Two gear shafts in a robot's wrist run in taper-roller bearings whose 35 mm outer rings slide in their bores, each under a 30 x 35 mm shim that comes level with the housing floor, and one part must hold both in against up to 4.3 kN on either shaft. With one shaft as origin, the other is at (-7, -40), and the housing floor has M5 threads at (-11, -63.5), (9.5, -22), (4, 23.5) and (-16.5, -18). The bearings' cages need a 30 mm opening; the pocket's wall follows radii of 20.5 mm round the shafts and 7.5 mm round the first and third thread. Wheels 38 mm across turn on the shafts with their teeth 10 mm above the floor, and so does a 26 mm pinion at (20, -27), whose 16 mm end washer comes within 7 mm of the floor, all in grease; 500 wrists are built a year.

The shafts are too close for two separate rings with their own screws, so one plate holds both bearings and the two middle screws serve both. Each bearing then has three screws round it, at about 24 mm.

It is laser-cut from S700MC, with radii of 20 and 7 mm that stay 0.5 mm inside the pocket. The two 30 mm openings clear the cages and still cover 2.5 mm of each outer ring.

Thickness is 6 mm. The 4.3 kN comes from 110 N m on a 60-tooth ring gear, driven by a two-start pinion of 5.4 mm lead: 2π × 110 × 2/60 / 0.0054. The end screw stands 23.8 mm to one side of the shaft and the two middle ones 20.3 mm to the other, so the end screw takes 46%, or 1.98 kN, on a 7.6 mm lever. Those 15 N m must pass the opening, where the plate is only two rims 5 mm wide. With the screws taken as hinges, that is 250 MPa. If the outer ring presses evenly all round, half the thrust acts 10.3 mm out and the rims bend under 1.98 × 23.8 - 2.15 × 10.3 = 25 N m, or 415 MPa.

Both are over the 235 MPa at which plain S235 yields, so the plate is of S700MC, whose yield of 700 is 1.7 times the higher stress at the same 6 mm.

That leaves 4 mm to the teeth and 1 mm to the pinion's washer. The pinion sweeps over one of the middle screws, where a 5 mm cap head would hit its teeth, so all four holes are countersunk. Blackening is enough in grease.

The part in build123d (millimetres):

```python
"""Wrist retainer.

The shaft that is the brief's origin lies at (-89, 21) here. The face at z = 0 has the screw heads; the one at z = 6 lies on the housing floor.
"""

import math
from collections import namedtuple
from build123d import *

DRILL_POINT, REAMER_ROOM = 140, 0.6
CLEARANCE = {3: 3.4, 4: 4.5, 5: 5.5, 6: 6.6, 8: 9, 10: 11, 16: 18}
SUNK_HEAD = 2.24  # a countersunk head, in diameters
ORIGIN = (0, 0)


def bottom(z, *points):
    return [Plane((x, y, z), (1, 0, 0), (0, 0, -1)) for x, y in points or [ORIGIN]]


def polar(radius, angle, centre=ORIGIN):
    return centre[0] + radius * math.cos(math.radians(angle)), centre[1] + radius * math.sin(math.radians(angle))


def outline(corners):
    """A polygon; a corner (u, v, r) is rounded."""
    points, ends, edges = [Vector(*c[:2]) for c in corners], [], []
    for k, corner in enumerate(corners):
        p, radius = points[k], corner[2] if len(corner) > 2 else 0
        a, b = (points[k - 1] - p).normalized(), (points[(k + 1) % len(points)] - p).normalized()
        half = math.radians(a.get_angle(b)) / 2
        back = radius / math.tan(half)
        ends.append((p + a * back, p + (a + b).normalized() * (radius / math.sin(half) - radius) if radius else None, p + b * back))
    for (start, middle, end), (following, _, _) in zip(ends, ends[1:] + ends[:1]):
        if middle is not None:
            edges.append(Edge.make_three_point_arc(start, middle, end))
        if (following - end).length > 1e-6:
            edges.append(Edge.make_line(end, following))
    face = Face(Wire(edges))
    return face if face.normal_at().Z > 0 else -face


def rect(u0, u1, v0, v1, radius=0):
    return outline([(u0, v0, radius), (u1, v0, radius), (u1, v1, radius), (u0, v1, radius)])


def square(size, radius=0, centre=ORIGIN):
    return rect(centre[0] - size / 2, centre[0] + size / 2, centre[1] - size / 2, centre[1] + size / 2, radius)


def disc(diameter, centre=ORIGIN):
    return Face(Wire.make_circle(diameter / 2, Plane((*centre, 0))))


def belt(*circles):
    """The outline round circles (u, v, r), which are listed anticlockwise."""
    ways = [math.degrees(math.atan2(b[1] - a[1], b[0] - a[0]) - math.acos((a[2] - b[2]) / math.dist(a[:2], b[:2]))) for a, b in zip(circles, circles[1:] + circles[:1])]
    edges = []
    for k, (u, v, r) in enumerate(circles):
        sweep, after = (ways[k] - ways[k - 1]) % 360, circles[(k + 1) % len(circles)]
        edges.append(Edge.make_three_point_arc(*(polar(r, ways[k - 1] + sweep * f, (u, v)) for f in (0, 0.5, 1))))
        edges.append(Edge.make_line(polar(r, ways[k], (u, v)), polar(after[2], ways[k], after[:2])))
    return Face(Wire(edges))


def extrude_z(sketch, z0, z1, mode=Mode.ADD):
    return extrude(Plane.XY.offset(z0) * sketch, z1 - z0, dir=(0, 0, 1), mode=mode)


Cut = namedtuple("Cut", "kind name at d depth cored lead_in pitch through sketch", defaults=(0, 0, 0, False, None))


def countersunk(name, at, size, depth):
    return Cut("countersink", name, at, size, depth)


def tap_drill(cut):
    steps = 20 if cut.d - cut.pitch <= 13 else 4
    return round((cut.d - cut.pitch) * steps) / steps


def cutter_shape(cut):
    """What one feature takes away, about z = 0."""
    if cut.kind == "profile":
        return Solid.extrude((square(200) - cut.sketch).face(), (0, 0, -cut.depth))
    if cut.sketch:
        return Solid.extrude(cut.sketch, (0, 0, -cut.depth))
    r, depth = cut.d / 2, cut.depth
    point = lambda radius, z: [(radius, -z), (0, -z - radius / math.tan(math.radians(DRILL_POINT / 2)))]
    if cut.kind == "drill":
        wall = [(r, 0), *point(r, depth)]
    elif cut.kind == "ream":
        wall = [(r, 0), (r, -depth), (r - 0.1, -depth), *point(r - 0.1, depth + REAMER_ROOM)]
    elif cut.kind == "countersink":
        head, shank = SUNK_HEAD * r + 0.05, CLEARANCE[cut.d] / 2
        wall = [(head, 0), (shank, shank - head), *point(shank, depth)]
    elif cut.kind == "tap" and not cut.through:
        wall = [(r, 0), (r, -depth), (tap_drill(cut) / 2, -depth), *point(tap_drill(cut) / 2, depth + 2 * cut.pitch)]
    else:
        wall = [(r + cut.lead_in, 0), *([(r, -cut.lead_in)] if cut.lead_in else []), (r, -depth), (0, -depth)]
    return Solid.revolve(Plane.XZ * outline([(0, 0), *wall]), 360, Axis.Z)


def machine(cuts):
    if cuts:
        add([place * shape for cut in cuts for shape in [cutter_shape(cut)] for place in cut.at], mode=Mode.SUBTRACT)


BEARING_32004, BEARING_30202 = (20, 42, 15), (15, 35, 11.75)  # taper-roller bearings of the pinions, in preloaded pairs, face to face
CUP_SHOULDER = {BEARING_32004: 36, BEARING_30202: 30}  # bore of what a cup stands on, which clears its cage, to DIN 5418
PINION_5_AT, PINION_6_AT = (-89, 21), (-96, -19)  # hypoid pinions
RETAINER = 6  # in S700MC: S235 would yield in the rims beside the openings
RETAINER_SCREWS = [(-100, -42.5), (-79.5, -1), (-85, 44.5), (-105.5, 3)]  # three of them stand round each bearing
HYPOID_PINIONS = (PINION_5_AT, PINION_6_AT)


def with_holes(sketch, diameter, points):
    return (sketch - [disc(diameter, point) for point in points]).face()


def wrist_retainer_sketch():
    upper, lower = ((*at, 20) for at in HYPOID_PINIONS)
    return with_holes(belt((*RETAINER_SCREWS[0], 7), lower, upper, (*RETAINER_SCREWS[2], 7), upper, lower), CUP_SHOULDER[BEARING_30202], HYPOID_PINIONS)


def wrist_retainer_cuts():
    return [countersunk("screw holes", bottom(0, *RETAINER_SCREWS), 5, RETAINER + 1)]


sketch = wrist_retainer_sketch()
thickness = RETAINER
cuts = wrist_retainer_cuts()

with BuildPart() as part:
    extrude_z(sketch, 0, thickness)
    machine(cuts)

result = part.part
```
